Design the output wheel of a worm stage. The same wheel serves a drive axle and a wire feed shaft, both slow and running in grease.

1. Ratio 10:1 from a hardened steel worm: two starts, right-handed, normal module 2, pitch diameter 19.1, tip 23.0, lead 12.85. The axes cross at 90 degrees, 30 apart.
2. The worm's axis lies in the wheel's middle plane.
3. Shaft seats: 20.03 on the axle, 19.98 on the feed shaft, each with a 6 mm key standing 2.5 proud.
4. Shoulder and spacer stand 16 apart.
5. Torque: 20 N m at worst, either way.
6. It enters its housing through a 46 bore.
7. 400 a year.

Two starts at 10:1 mean 20 teeth. At 20 N m the teeth carry 20 / 0.0204 = 980 N, which is a lot for a point contact on a wheel this small. So the gaps are throated: their floor curves round the worm's axis at a radius of 12.1, and worm and wheel touch along lines.

Phosphor bronze runs well against the hardened worm. The blank is turned to 44.9, which passes the 46 bore, and is 16 wide to fill its seat. A hob with the worm's pitch diameter and lead, 24.1 over its teeth, is then fed straight in toward the wheel's axis and cuts all the gaps, since a straight cut could not follow the throat. The hob is a special one, but 400 wheels a year have 8000 gaps: a ball cutter small enough for their floors, some 2 mm, would need over 130 hours a year at only a minute a gap, so the hob soon pays.

The bore is 20, a press fit on one shaft and a slip fit on the other. The keyway is broached 2.8 deep, 0.3 over the key, and leaves about 5 mm of bronze under the deepest point of the teeth.

The part in build123d (millimetres):

```python
"""Slow worm wheel."""

import functools
import math
from collections import namedtuple
from build123d import *

Stage = namedtuple("Stage", "m z helix starts centres width length")
SLOW = Stage(2, 20, 12, 2, 30, 16, 26)  # 10:1, at the feed roller and at the axle
BACKLASH = 0.1
PITCH = {2.5: 0.45, 3: 0.5, 4: 0.7, 5: 0.8, 6: 1, 8: 1.25, 10: 1.5, 12: 1.75, 16: 2, 20: 1.5}
KEY = {3: (1.8, 1.4), 4: (2.5, 1.8), 6: (3.5, 2.8)}  # DIN 6885 A: depth in the shaft, depth in the hub
X, Y, Z = (1, 0, 0), (0, 1, 0), (0, 0, 1)
NZ = (0, 0, -1)


def at(point, axis=Z, turn=0, x=None):
    """A place whose z is axis."""
    return Location(Plane(point, x or (Y if axis[0] else X), axis)) * Rot(0, 0, turn)


def polar(r, angles):
    return [(r * math.cos(math.radians(a)), r * math.sin(math.radians(a))) for a in angles]


def outline(points, plane=Plane.XY):
    """A closed outline through (a, b), or (a, b, radius) at a rounded corner."""
    with BuildSketch(plane) as sketch:
        with BuildLine():
            Polyline(*[p[:2] for p in points], close=True)
        make_face()
        for a, b, r in (p for p in points if len(p) > 2):
            fillet(sketch.vertices().sort_by_distance((a, b, 0))[0], r)
    return sketch.sketch


def panel(a0, a1, b0, b1, r=0, plane=Plane.XY):
    with BuildSketch(plane) as sketch:
        with Locations(((a0 + a1) / 2, (b0 + b1) / 2)):
            RectangleRounded(a1 - a0, b1 - b0, r) if r else Rectangle(a1 - a0, b1 - b0)
    return sketch.sketch


def plane_z(z):
    return Plane.XY.offset(z)


def half_section(points):
    return outline(points, Plane.XZ)


Bore = namedtuple("Bore", "kind at axis d depth through")
LEAD_INS = {"ream": 0.4, "bore": 0.4, "funnel": 1.5}


def holes(kind, points, axis, d, depth, through=False):
    """kind: drill, flat (flat floor), funnel (countersunk), tap, fine (a fine thread, right through), ream or bore (both H7, with a lead-in)."""
    return [Bore(kind, tuple(p), axis, d, depth, through) for p in points]


def core_size(d):
    return round(round((d - PITCH[d]) / 0.1 + 0.01) * 0.1, 1)


def hole_body(h):
    r, mouth = h.d / 2, LEAD_INS.get(h.kind)
    wall = [(r + mouth, 0), (r, -mouth), (r, -h.depth)] if mouth else [(r, 0), (r, -h.depth)]
    if not h.through and h.kind == "tap":
        wall += [(core_size(h.d) / 2, -h.depth), (core_size(h.d) / 2, -h.depth - 2 * PITCH[h.d])]
    if not h.through and h.kind == "ream":
        wall += [(r - 0.1, -h.depth), (r - 0.1, -h.depth - 1)]
    point = 0 if h.through or h.kind in ("flat", "bore") else 0.36 * wall[-1][0]
    with BuildPart() as body:
        revolve(half_section([(0, 0), *wall, (0, wall[-1][1] - point)]), Axis.Z)
    return at(h.at, h.axis) * body.part


def cut_holes(rows):
    for h in rows:
        add(hole_body(h), mode=Mode.SUBTRACT)


def broach_keyway(w, bore, z0, z1):
    extrude(panel(0, bore / 2 + KEY[w][1], -w / 2, w / 2, plane=plane_z(z0)), z1 - z0, mode=Mode.SUBTRACT)


def pitch_d(s):
    return s.m * s.z / math.cos(math.radians(s.helix))


def worm_d(s):
    """Tip, pitch and root diameter of a stage's worm."""
    d = 2 * s.centres - pitch_d(s)
    return round(d + 2 * s.m - 0.1, 1), d, d - 2.5 * s.m


def lead(s):
    return s.starts * math.pi * s.m / math.cos(math.radians(s.helix))


ROOT_ROUND = 0.3  # height of the round floor between the teeth of a throated wheel, in modules


def throat(s):
    """Radius of the gaps' floor about the worm's axis."""
    return worm_d(s)[1] / 2 + 1.25 * s.m


def throat_floor(s, z, over=0):
    return s.centres - math.sqrt((throat(s) - over) ** 2 - z ** 2)


def flank_point(s, r, z, side, hand=1):
    """The furthest that the worm's thread sweeps to one side of the gap on +x, at radius r and height z, as worm and wheel turn together."""
    limit, pitch_r, sweep = math.acos(min(throat_floor(s, z) / r, 1)), pitch_d(s) / 2, []
    for a in (limit * k / 60 for k in range(-60, 61)):
        depth = s.centres - r * math.cos(a)
        half = lead(s) / s.starts / 4 + BACKLASH / 2 - (math.hypot(depth, z) - worm_d(s)[1] / 2) * math.tan(math.radians(20))
        middle = hand * lead(s) * math.atan2(z, depth) / math.tau
        sweep.append(side * (a + (middle - r * math.sin(a)) / pitch_r) + half / pitch_r)
    return (*polar(r, [side * math.degrees(max(sweep))])[0], z)


def tooth_gap(s, tip, hand=1, points=8):
    """The gap on +x of a worm wheel about z = 0, whose blank has the radius tip. points: along each flank; the flat ones of a large wheel take three."""
    shares = [(k / (points - 1)) ** 1.5 for k in range(points)]
    with BuildPart() as gap:
        for z in ((s.width / 2 + 0.2) * k / 4 for k in range(-4, 5)):
            floor, low = throat_floor(s, z), throat_floor(s, z, ROOT_ROUND * s.m)
            high = max(tip, low) + 0.3
            flanks = [[flank_point(s, low + (high - low) * share, z, side, hand)[:2] for share in shares] for side in (-1, 1)]
            middle = [sum(pair) / 2 for pair in zip(*[flank_point(s, floor, z, side, hand)[:2] for side in (-1, 1)])]
            with BuildSketch(plane_z(z)):
                with BuildLine():
                    for flank in flanks:
                        add(Edge.make_spline([Vector(p) for p in flank], parameters=shares))
                    ThreePointArc(flanks[0][0], tuple(middle), flanks[1][0])
                    Line(flanks[0][-1], flanks[1][-1])
                make_face()
        loft()
    return gap.part


@functools.cache
def throated(s, hand=1):
    """A worm wheel's teeth about z = 0, one of them on +x there."""
    tip = pitch_d(s) / 2 + s.m
    with BuildPart() as teeth:
        Cylinder(tip, s.width)
        with PolarLocations(0, s.z, 180 / s.z):
            add(tooth_gap(s, tip, hand), mode=Mode.SUBTRACT)
    return teeth.part


s = SLOW
bore = 20
key = 6
teeth = throated(SLOW)

with BuildPart() as wheel:
    add(teeth)
    cut_holes(holes("ream", [(0, 0, s.width / 2)], Z, bore, s.width / 2, True) + holes("ream", [(0, 0, -s.width / 2)], NZ, bore, s.width / 2, True))
    broach_keyway(key, bore, -s.width / 2, s.width / 2)

result = wheel.part
```
